The base of a tractor-mounted sprayer is a flat rectangular frame, 1,370 mm long and 660 wide outside. This part is its long side.

Positions are from the frame's front end:
- At both ends it meets a cross piece 60 mm wide and 60 high, flush all round, with no open tube end.
- On top stand a front post (60 long, 80 wide, centre at 30 mm) and a rear post (50 long, 80 wide, centre at 673 mm).
- A 6 mm gusset braces each post's foot on the side toward the other post. The gussets stand on top at 60 to 140 mm and at 568 to 648 mm, 12 to 18 mm in from the outer face.
- Legs 40 mm square also stand on top, flush with the outer face: at 170 and 405 mm on the left side, at 354 on the right. A 6 mm bulkhead crosses the top at 763 mm.
- Wheel axles are fixed below at 45 and 1,290 mm.
- Inside, 60 mm square cross members join at 120 and 745 mm.
- With the full machine lifted, the front post's foot bends the part with 2.8 kN m in the upright plane.
- Outdoors, wet with rain and spray.
- 300 a year.

The front post's moment sets the section. I take S355 box, 80 wide, 60 high and 3 mm thick. The posts' full 80 mm width then stands on it, and its height matches the cross pieces. Its section modulus is about 15,000 mm³, so 2.8 kN m gives 187 MPa, about half the yield strength.

The ends are mitred to close the tube. Because the rail is 80 wide and the cross piece 60, the joint from outer to inner corner isn't at 45 degrees. The saw is set to atan(60/80) = 36.9 degrees from square. The long side measures 1,370 mm and the short side 1,250.

The tube has no holes. Posts, axles and cross members are all welded to its faces, so sawing is the only cut, and the closed frame keeps water out.

The part in CadQuery (millimetres):

```python
"""Base rail, drawn along z, with its outer face on +x and its height along y.

The frame's front end is at z = -30 on the left rail and at z = 1340 on the right one.
"""

from math import atan2, degrees, radians, tan
import cadquery as cq

BASE_L = 1370
RAIL = (80, 60, 3)
CROSS = (60, 60, 3)
RAIL_L = BASE_L - CROSS[0]
RAIL_MITRE = degrees(atan2(CROSS[0], RAIL[0]))


def bar(width, height, radius, start, length):
    """A bar along z with rounded long edges."""
    return (
        cq.Workplane("XY", origin=(0, 0, start))
        .rect(width, height)
        .extrude(length)
        .edges("|Z")
        .fillet(radius)
    )


section = RAIL
length = RAIL_L
start = -RAIL_MITRE
end = RAIL_MITRE

w, h, wall = section
a, b = w * tan(radians(start)), w * tan(radians(end))
cuts = (
    cq.Workplane("XZ")
    .polyline([(-w, -a), (w, a), (w, length + b), (-w, length - b)])
    .close()
    .extrude(h, both=True)
)
tube = (
    bar(w, h, 2 * wall, -2 * w, length + 4 * w)
    .cut(bar(w - 2 * wall, h - 2 * wall, wall, -2 * w, length + 4 * w))
    .intersect(cuts)
)

result = tube
```
